In a gripper, each finger hangs on two parallel pairs of links. Each pair holds one pin, with a link above your piece and a link below. The piece between links and finger is yours: two per gripper, 40 a year, the same for both fingers.

Put the datum on the first link pin, with x away from the gripper's middle and y forward, mm. The second pin is at x 13, y -4. Both pins are 4.03 in diameter, fixed in the links, and turn in your piece with grease. The links' inner faces are 22.4 apart.

The finger lies against a face 0.5 outboard of the first pin. Four M3 screws come from outside at y 11 and 22, 11 apart across. The finger must lean 2° inward, so that the tips meet first. Its gripping face is 5 inboard of the pin, and you may not stand proud of it. Measured along the finger, it starts 6.5 forward of the pin, and its recess for your piece ends at 27.2.

The tip, 103 forward, presses with 120 N, and with 145 N for a second. Rain, mud and washing.

Greased pins turn in this piece in mud and washing water, so it is stainless steel, 303 because it mills and taps easily.

A bar 9 mm wide joins the two pins. It is 22 mm high, which leaves 0.2 mm to the links, and its pin holes are 4.1 mm, so the pins have 0.07 mm of play.

The finger is screwed to a tongue 27 mm long and 5 mm thick. The tongue itself leans in by 2°, so the finger can be made straight. It ends 4.5 mm inboard of the pin, just behind the gripping face. The four M3 threads go through it.

The weakest section is the first row of screws. If the tongue took the peak load alone, it would see 145 × 92 / (16 × 5² / 6) = 200 MPa, against a yield of about 240 MPa. The finger lies screwed against it there and shares the load.

The model, in build123d:

```python
"""Knuckle. About the first link pin, at half height. Here y points back, against the brief's datum, so the finger lies toward -y."""

from math import atan2, degrees, hypot
from build123d import *

CUT, ADD = Mode.SUBTRACT, Mode.ADD
HANGING = (Align.CENTER, Align.CENTER, Align.MAX)
WAYS = {"X": Vector(1, 0, 0), "Y": Vector(0, 1, 0), "Z": Vector(0, 0, 1)}
PITCH = {2: 0.4, 2.5: 0.45, 3: 0.5, 4: 0.7, 5: 0.8, 6: 1, 8: 1.25, 12: 1.75}
TAP_DRILL = {2: 1.6, 2.5: 2.05, 3: 2.5, 4: 3.3, 5: 4.2, 6: 5, 8: 6.8}


def grid(us, vs):
    return [(u, v) for u in us for v in vs]


def both(v):
    return (-v, v)


LINK_STEP = (13, 4)
PIN_D = 4
KNUCKLE_H = 11
TOE_IN = 2
FINGER_SCREWS = grid((-11, -22), both(5.5))
TOE = Rot(0, 0, -TOE_IN)


def point(axis, level, u, v):
    return {"X": (level, u, v), "Y": (u, level, v), "Z": (u, v, level)}[axis]


def on(way, level, points, frame=Pos()):
    """Places on a face that looks toward way ("+X", "-Z", ...); their z points out of it."""
    normal = WAYS[way[1]] * (1 if way[0] == "+" else -1)
    return [frame * Plane(point(way[1], level, *p), z_dir=normal).location for p in points]


def outline(*corners):
    """A polygon; a third number rounds that corner."""
    with BuildSketch() as sketch:
        Polygon(*[c[:2] for c in corners], align=None)
        for c in corners:
            if len(c) > 2:
                fillet(sketch.vertices().sort_by_distance((*c[:2], 0))[0], c[2])
    return sketch.sketch


def discs(d, points=((0, 0),)):
    with BuildSketch() as sketch:
        with Locations(*points):
            Circle(d / 2)
    return sketch.sketch


def slot(a, b, width):
    with BuildSketch() as sketch:
        with Locations(((a[0] + b[0]) / 2, (a[1] + b[1]) / 2)):
            SlotCenterToCenter(hypot(b[0] - a[0], b[1] - a[1]), width, rotation=degrees(atan2(b[1] - a[1], b[0] - a[0])))
    return sketch.sketch


def merged(*shapes, less=(), r=0, where=lambda v: True):
    """Sketches joined and cut, with the chosen corners rounded."""
    with BuildSketch() as sketch:
        for shape in shapes:
            add(shape)
        for shape in less:
            add(shape, mode=CUT)
        if r:
            fillet(sketch.vertices().filter_by(where), r)
    return sketch.sketch


def prism(axis, span, sketch, mode=ADD, frame=Pos()):
    """Extrudes a sketch along an axis, between the two levels of span."""
    low, high = sorted(span)
    plane = {"X": Plane.YZ.offset(low), "Y": Plane.XZ.offset(-high), "Z": Plane.XY.offset(low)}[axis]
    place = frame * plane.location
    extrude(sketch.moved(place), amount=high - low, dir=Plane(place).z_dir, mode=mode)


def drilled(places, d, depth):
    with Locations(*places):
        Cylinder(d / 2, depth, align=HANGING, mode=CUT)


def tapped(places, m, depth, through=False):
    drilled(places, m, depth)
    if not through:
        drilled(places, TAP_DRILL[m], depth + 2 * PITCH[m])


PIN_PLAY = 0.1

with BuildPart() as knuckle:
    prism("Z", both(KNUCKLE_H), merged(slot((0, 0), LINK_STEP, 9), outline((-4.5, 0), (-4.5, -27), (0.5, -27), (0.5, 0)).moved(TOE), less=[discs(PIN_D + PIN_PLAY, [(0, 0), LINK_STEP])]))
    tapped(on("-X", -4.5, FINGER_SCREWS, TOE), 3, 5, through=True)

result = knuckle.part
```
